- Carries one planet gear of a gearbox's output stage and is the inner track of its bearing.
- From the front cheek's outer face, z = 0: steel cheeks at z = 0 to 3 and 13.6 to 16.6, each with a 6 H6 hole, chamfered 0.3 mm on the planet's side. The rear cheek is fitted last, screwed down onto three posts, 10.6 mm tall, that are in one piece with the front cheek.
- Planet: 10 mm wide, bore 10.71 mm, on loose 1.5 mm needles that need 0.01 mm of play.
- A washer, 8 mm bore and 0.2 mm thick, lies at each side of the planet.
- The cheeks must stay 10.6 mm apart, and the pin must not creep or turn.
- Load: 873 N in steady running, 1,389 N at peak; the planet turns at 300 rpm. Greased for life.
- 6,000 a year.

Needles running straight on the pin save an inner ring, but the pin must then be as hard as a bearing. I take 100Cr6, turned, hardened through, then ground. The raceway is 10.71 − 3 − 0.01 = 7.7 mm.

The ends step down to 6.02 mm, a 0.02 mm press in both cheeks, which stops creep. The two shoulders stand 10.6 mm apart and shut the pin in; the posts set the gap between the cheeks. A pin longer than the posts would hold the rear cheek off them, so the shoulders are held to 10.6 −0.03/−0.06 mm. The brief gives the posts no tolerance: they must be held to 10.6 ±0.02 mm for this to work. Raceway, shoulders and seats are ground in one plunge, since a seat off the raceway's axis would tilt the planet.

With the peak load spread over the planet's width, bending at mid-length is about 67 MPa. Fillets of 0.15 mm ease the shoulder roots, and 0.3 mm chamfers lead the ends into the cheeks.

The model, in FreeCAD:

```python
"""Output pin."""

import FreeCAD as App
import Part
from FreeCAD import Vector

SMALL_LEAD = 0.3
STEEL_PRESS = 0.02  # interference of ground pins in holes reamed to H6
OUTPUT_PIN_D = 6
OUTPUT_RACE_D = 7.7
OUTPUT_PLANET_W = 10
WASHER_T = 0.2
END_FLOAT = 0.1
PIN_FILLET = 0.15
OUTPUT_WINDOW = OUTPUT_PLANET_W + 2 * (WASHER_T + END_FLOAT)
CHEEK = 3


def half_section(*corners):
    """The face of a turned piece, from corners given as (diameter, z)."""
    points = [Vector(d / 2, 0, z) for d, z in corners]
    return Part.Face(Part.makePolygon(points + points[:1]))


def rims(piece, *places):
    """The circular edges at each (diameter, z)."""
    circles = [e for e in piece.Edges if isinstance(e.Curve, Part.Circle)]
    return [e for e in circles for d, z in places if abs(2 * e.Curve.Radius - d) < 1e-4 and (e.Curve.Center - Vector(0, 0, z)).Length < 1e-4]


seat, shoulder, end = OUTPUT_PIN_D + STEEL_PRESS, CHEEK + OUTPUT_WINDOW, 2 * CHEEK + OUTPUT_WINDOW
pin = half_section(
    (0, 0), (seat, 0), (seat, CHEEK), (OUTPUT_RACE_D, CHEEK), (OUTPUT_RACE_D, shoulder), (seat, shoulder), (seat, end), (0, end)
).revolve(Vector(0, 0, 0), Vector(0, 0, 1), 360)
pin = pin.makeFillet(PIN_FILLET, rims(pin, (seat, CHEEK), (seat, shoulder)))
pin = pin.makeChamfer(SMALL_LEAD, rims(pin, (seat, 0), (seat, end)))

result = pin
Part.show(result)
```
